The two main battery leads of a spraying drone, each 8 mm thick, turn a corner beside the battery's cradle. They must be held off its sheet-metal edge by a bracket under the right frame rail. Take the middle of the lead pair as datum: the leads run fore and aft there, 14 mm apart.

A rubber grip for them needs a 30 mm round hole in 1.5 mm sheet. The rail's underside is 50 mm above and runs from 6 to 46 mm outboard. It has two M3 rivet nuts, 17 and 35 mm outboard and 12 mm behind the front of that sheet, whose heads stand 0.8 mm proud. The cradle's edge is 19 mm inboard and begins 5 mm behind the same front. Allow 15 N in any direction for shaking leads; 500 a year.

One laser-cut blank with a single bend does this, in 1.5 mm 5052-H32, which folds without cracking and suits the grip's groove. The upright web has the 30 mm hole with 4 mm of metal below and inboard of it. From there it slants outboard to a 32 mm wide foot, because the rail isn't directly above the leads.

The foot folds back 90° under the rail and takes both screws in 3.4 mm holes. It bears on the rivet nuts' heads, so the web is made for 49.2 mm of height.

The worst load is 15 N fore or aft at the hole: 15 x 49 = 740 N mm. Across the foot's two screw holes, 25 mm of metal is left, giving 76 MPa against a yield of about 190 MPa. The leads' near side stays 8 mm clear of the cradle. Outer corners are rounded to 4 mm.

The part in CadQuery (millimetres):

```python
"""Lead bracket."""

import math
import cadquery as cq

ARM_Z = 488  # axis of the arms and of the frame
CLEAR = {3: 3.4, 4: 4.5, 5: 5.5, 6: 6.6}  # ISO 273 clearance holes
RIVET_NUTS = {3: (5, 8, 0.8, 8.2, 3.7), 4: (6, 9, 0.8, 10, 4.5)}
STAND_M3 = RIVET_NUTS[3][2]
RAIL = 40
RAIL_X = 150
FRAME_BOTTOM = ARM_Z - RAIL / 2
SHEET, BEND_R, BEND_K = 1.52, 1.6, 0.43
MAIN_RUN, BRACKET_Y, BRACKET_SCREWS = (124, -278, 418), -236, [(141, -248), (159, -248)]  # the main leads' corner behind the cradle, and the bracket that holds them off it


def tan(degrees):
    return math.tan(math.radians(degrees))


def allowance(angle):
    return math.radians(abs(angle)) * (BEND_R + BEND_K * SHEET)


def setback(angle):
    """From a bend's outer corner back to the middle of its allowance."""
    return (BEND_R + SHEET) * tan(abs(angle) / 2) - allowance(angle) / 2


GROMMET_HOLE = 30


def lead_bracket():
    """Its web stays flat, with the main leads' grip at the origin and its front on z = 0: x points outboard, y up and z aft. Its foot folds back under the right rail."""
    top = FRAME_BOTTOM - STAND_M3 - MAIN_RUN[2]  # the foot's upper face
    line, (inner, outer) = top - setback(90), (RAIL_X - MAIN_RUN[0] + s * 16 for s in (-1, 1))
    screws, half = [(x - MAIN_RUN[0], BRACKET_Y - y) for x, y in BRACKET_SCREWS], GROMMET_HOLE / 2 + 4
    bend_r = BEND_R + SHEET  # outside of the bend
    start, end = top - bend_r, screws[0][1] + 7
    c = math.sqrt(0.5)

    web = (
        cq.Workplane("XY")
        .polyline([(-half, -half), (half, -half), (outer, half), (outer, start), (inner, start), (inner, line - 10), (-half, half)])
        .close()
        .extrude(SHEET)
        .edges("|Z and (not >Y)")
        .fillet(4)
        .faces(">Z")
        .workplane(origin=(0, 0, 0))
        .hole(GROMMET_HOLE)
    )
    foot = (
        cq.Workplane("YZ", origin=(inner, 0, 0))
        .moveTo(start, 0)
        .threePointArc((start + bend_r * c, bend_r - bend_r * c), (top, bend_r))
        .lineTo(top, end)
        .lineTo(top - SHEET, end)
        .lineTo(top - SHEET, bend_r)
        .threePointArc((start + BEND_R * c, bend_r - BEND_R * c), (start, SHEET))
        .close()
        .extrude(outer - inner)
        .edges("|Y and >Z")
        .fillet(4)
    )
    holes = cq.Workplane("XZ", origin=(0, top, 0)).pushPoints(screws).circle(CLEAR[3] / 2).extrude(SHEET)
    return web.union(foot.cut(holes))


result = lead_bracket()
```
